- Closes one end of a submerged motor capsule, passes the shaft and holds the pump's duct.
- Datum: the capsule's end face, z = 0, z outward; x across the robot.
- Capsule bore: 72 mm register. O-ring seat 75.8 mm across, from z = -2 to -5.4, for a 71 x 2.5 mm ring. A bulkhead lies at z = -9.5.
- Four 3.5 mm screws at 46 mm radius, 90 degrees apart.
- Shaft 8 mm; two lip seals of 8 x 22 x 7 mm with grease between them.
- The propeller begins at z = 26. The duct, with a 62 mm bore and a mouth flared to 68 mm, starts at z = 28. It fastens at x = ±41.5, y = ±17: two screws on one diagonal, two dowels on the other, through 3.8 mm holes in 3 mm ears.
- All the pump's water, about 10 m³/h, enters between cap and duct; no 8 mm rod may.
- 0.25 bar outside. 40,000 a year.

Seals and duct must both sit true to the shaft, so one moulding carries them. Glass-filled PBT is stiff and hardly swells, which keeps the seal seats in size.

The plate is 3.5 mm thick. At 0.25 bar the water presses it on with 0.0245 × 4,513 = 111 N, so the screws needn't hold against depth. A 9 mm spigot enters the bore. Eight narrow crush ribs centre it and give way where the mouldings run tight. The O-ring is squeezed by about 20%.

The seal nose is 18 mm long, with a 21.95 mm seat 8 mm deep from each side and 2 mm for grease between them. It ends well short of the propeller.

Four posts reach z = 28 for the duct. Between plate and duct stands a fence of 32 bars with gaps under 5.5 mm. It keeps the rod out and still leaves about 36 cm² for water, against 30 cm² in the duct. Everything outside the plate draws out along z.

CAD program (CadQuery, mm):

```python
"""End cap. z = 0 lies on the capsule's end and z points outward; x runs across the robot."""

import math
import cadquery as cq

PILOT = 2.9
CLEAR = 3.8
BOSS = 7
CAPSULE_R = 39
CAP_SCREW_R = 46
REGISTER_R, REGISTER_PLAY, CRUSH_RIBS, CRUSH_H = 36, 0.15, 8, 0.35  # each cap is centred in the capsule's bore by narrow ribs, which give where the mouldings run tight
ORING_SEAT_R = 37.9
ORING_SEAT_L = 3.4
LEAD_L = 2
CAP_T, CAP_SPIGOT, CAP_POST = 3.5, 9, 28
GUARD_BARS, GUARD_R, GUARD_W, GUARD_T = 32, 35.8, 3, 2.3  # they fence the intake, with gaps under 5.5
DUCT_POST_Y, DUCT_POST_Z = 41.5, 17
DUCT_SCREWS, DUCT_DOWELS = ([(a * DUCT_POST_Y, a * b * DUCT_POST_Z) for a in (-1, 1)] for b in (1, -1))
SEAL_D = 22
SEAL_SEAT = 8
GREASE_L = 2
SEAL_BORE = SEAL_D - 0.05
NOSE_END = 2 * SEAL_SEAT + GREASE_L
DUCT_EAR_T = 3


def slope(degrees):
    return math.tan(math.radians(degrees))


def rod(d, z0, z1, draft=0):
    """A round feature of diameter d at z0 that narrows by its draft on the way to z1."""
    h, base, way = abs(z1 - z0), cq.Vector(0, 0, z0), cq.Vector(0, 0, z1 - z0)
    if draft:
        return cq.Solid.makeCone(d / 2, d / 2 - h * slope(draft), h, base, way)
    return cq.Solid.makeCylinder(d / 2, h, base, way)


def pilot(z0, z1):
    """The cored hole for a thread-forming screw that enters at z0."""
    return rod(PILOT, z0, z1, 0.6)


def block(length, width, z0, z1, draft):
    """A rectangular feature that narrows by its draft on the way from z0 to z1."""
    less = abs(z1 - z0) * slope(draft)
    return (
        cq.Workplane("XY", origin=(0, 0, z0))
        .rect(length, width)
        .workplane(offset=z1 - z0)
        .rect(length - 2 * less, width - 2 * less)
        .loft(ruled=True)
        .val()
    )


def turned(points, arc=360):
    """A section (r, z) revolved about z; a part of a turn lies evenly about +x."""
    body = cq.Workplane("XZ").polyline(points).close().revolve(arc, (0, 0, 0), (0, 1, 0))
    return body.rotate((0, 0, 0), (0, 0, 1), -arc / 2 if arc < 360 else 0).val()


seat, mouth, spigot, follower = SEAL_BORE / 2, SEAL_D / 2 + 0.4, REGISTER_R - REGISTER_PLAY / 2, ORING_SEAT_R - 0.3
land, nose = LEAD_L + ORING_SEAT_L, spigot - CRUSH_H

cap_screws = cq.Workplane("XY").polarArray(CAP_SCREW_R, 0, 360, 4)
ribs = cq.Workplane("XY").polarArray(0, 0, 360, CRUSH_RIBS)
guard = cq.Workplane("XY").polarArray(GUARD_R, 180 / GUARD_BARS, 360, GUARD_BARS)
duct_screws = cq.Workplane("XY").pushPoints(DUCT_SCREWS)
duct_dowels = cq.Workplane("XY").pushPoints(DUCT_DOWELS)
duct_posts = cq.Workplane("XY").pushPoints(DUCT_SCREWS + DUCT_DOWELS)

cap = cq.Workplane("XY").circle(CAPSULE_R + 2).extrude(CAP_T - 0.5)
for angle in (0, 90):
    cap = cap.union(cq.Workplane("XY").slot2D(2 * CAP_SCREW_R + 9, 9, angle).extrude(CAP_T - 0.5))
cap = cap.union(
    cq.Workplane("XY")
    .rect(2 * DUCT_POST_Y + 9, 2 * DUCT_POST_Z + 9)
    .extrude(CAP_T - 0.5)
    .edges("|Z")
    .fillet(4.5)
)
cap = cap.union(rod(2 * CAPSULE_R, 0, CAP_T, 2))
cap = cap.union(cap_screws.eachpoint(rod(8, 0, CAP_T, 2)))
cap = cap.cut(cap_screws.eachpoint(rod(CLEAR, 0, CAP_T)))

register = [
    (nose - 2.2, 0),
    (follower, 0),
    (follower, -LEAD_L),
    (spigot, -LEAD_L),
    (spigot, 0.1 - land),
    (nose, -land - 0.3),
    (nose - 0.05, 0.6 - CAP_SPIGOT),
    (nose - 0.4, -CAP_SPIGOT),
    (nose - 2, -CAP_SPIGOT),
]
rib = [
    (nose - 1, 0.1 - land),
    (spigot, 0.1 - land),
    (spigot, 1.6 - CAP_SPIGOT),
    (nose - 0.05, 0.6 - CAP_SPIGOT),
    (nose - 1, 0.6 - CAP_SPIGOT),
]
cap = cap.union(turned(register))
cap = cap.union(ribs.eachpoint(turned(rib, 1.5)))

cap = cap.union(rod(SEAL_D + 6.5, 0, NOSE_END, 1))
cap = cap.union(guard.eachpoint(block(GUARD_W, GUARD_T, CAP_T - 1, CAP_POST - 0.3, 0.6)))

cap = cap.union(duct_posts.eachpoint(rod(BOSS, CAP_POST, 1, -1)))
cap = cap.cut(duct_screws.eachpoint(pilot(CAP_POST, CAP_POST - 12)))
cap = cap.cut(duct_screws.eachpoint(rod(4, 0, CAP_POST - 14, 1)))
cap = cap.union(duct_dowels.eachpoint(rod(CLEAR - 0.3, CAP_POST, CAP_POST + DUCT_EAR_T, 5)))
cap = cap.cut(duct_dowels.eachpoint(rod(4, 0, CAP_POST - 4, 1)))

inner = [(0, 0), (mouth, 0), (seat, 0.8), (seat, SEAL_SEAT), (8.5, SEAL_SEAT)]
cap = cap.cut(turned(inner + [(r, NOSE_END - z) for r, z in inner[::-1]]))

result = cap
```
